A pallet robot has a pivoted arm on each side, with a drive wheel at one end and a swivel caster at the other. It needs 400 arms a year.

The datum is the wheel's axle, on the seat of the gearbox flange; x is rearward, z up.
- Hub gearbox: 100 mm pilot, 17 mm long, six M8 on a 120 mm circle.
- Pivot boss: 46 mm diameter, at x -180, z -14.
- Caster pad: centred at x -470, its top at z 50, 110 mm long. It has a slot for a locating tab 60 mm long.
- Travel stop: a 30 mm rubber bush fixed to the frame at x -291, z 15. It must end the swing at 3 degrees each way.
- Loads: 3.0 kN at the tyre, whose middle runs 45 mm outboard of the seat.
- Room: 32 mm inboard of the seat to the frame. Stay above z -70, to clear the ground, and ahead of x -85 above z -55, where the frame's floor lies.

All the neighbours lie in or near one upright plane, so the arm is a single flat plate. Laser cutting gives its curved outline without a die or a welded box.

Thickness is set by twist more than by bending. The tyre's middle is 52.5 mm from the plate's, so 3.0 kN twists it with about 158 N m. At 15 mm thick and 94 mm high that gives some 25 MPa of shear. A 6 mm plate would see about 133 MPa, close to the yield of S235 in shear. The gearbox pilot is 17 mm long, so 15 mm also fits under it. Bending at the pivot, 3.0 kN x 180 mm, gives about 46 MPa beside the boss hole.

The buffer hole is 42 mm round a 30 mm bush. Its 6 mm of free travel, 115 mm from the pivot, is the 3 degrees asked for.

A 60 mm tab under the nose locates the caster pad for welding. The gearbox seat is bored, and its six 9 mm holes are drilled in a jig.

CAD program (build123d, mm):

```python
"""Rocker arm, drawn flat: x is rearward, y is up (the brief's z), and z runs through the plate.

The gearbox seat is the face at z = 0 on the right arm, and the other face on the left arm.
"""

import math
from functools import cache
from build123d import *

KEY_L = 60
KEY_PLAY = 0.6
WHEEL_D = 180
AXLE_Z = WHEEL_D / 2
ROCKER_T = 15
PIVOT_X = -180
PIVOT_Z = 76
BOSS_D = 46
BUFFER_X = -291
BUFFER_Z = 105
BUFFER_HOLE = 42
GEARBOX_PILOT = 100
GEARBOX_PCD = 120
GEARBOX_HOLE = 9
FRONT_CASTER_X = -470
CASTER_Z = 130
CASTER_PLATE = (110, 135)
PAD_T = 10


def ring(pcd, count, start=0):
    angles = [math.radians(start + 360 * k / count) for k in range(count)]
    return [(pcd / 2 * math.cos(a), pcd / 2 * math.sin(a)) for a in angles]


def outline(*points):
    """A closed sketch through points; a third number rounds that corner."""
    if sum(a[0] * b[1] - b[0] * a[1] for a, b in zip(points, points[1:] + points[:1])) < 0:
        points = points[::-1]
    with BuildSketch() as sketch:
        Polygon(*[p[:2] for p in points], align=None)
        for p in points:
            if len(p) > 2 and p[2]:
                fillet(sketch.vertices().sort_by_distance((p[0], p[1], 0))[0], p[2])
    return sketch.sketch


@cache
def make_rocker_arm():
    pivot, buffer, pad = PIVOT_Z - AXLE_Z, BUFFER_Z - AXLE_Z, CASTER_Z + PAD_T - AXLE_Z
    nose, neck = FRONT_CASTER_X - CASTER_PLATE[0] / 2 + 8, FRONT_CASTER_X + CASTER_PLATE[0] / 2 + 5
    with BuildPart() as arm:
        with BuildSketch():
            add(outline((74, -64, 30), (74, 74, 60), (-55, 74, 50), (PIVOT_X, pivot + 55, 150), (neck, pad + 46, 80), (nose, pad + 18, 8), (nose, pad),
                        (neck, pad, 8), (neck + 60, pad - 60, 40), (PIVOT_X - 20, pivot - 36, 80), (-75, -40, 20), (-55, -64, 20)))
            with Locations((FRONT_CASTER_X, pad)):
                Rectangle(KEY_L, 2 * (PAD_T - 0.5))
        extrude(amount=ROCKER_T)
        Hole(GEARBOX_PILOT / 2)
        with Locations(*ring(GEARBOX_PCD, 6)):
            Hole(GEARBOX_HOLE / 2)
        with Locations((PIVOT_X, pivot)):
            Hole((BOSS_D + KEY_PLAY) / 2)
        with Locations((BUFFER_X, buffer)):
            Hole(BUFFER_HOLE / 2)
    return arm.part


result = make_rocker_arm()
```
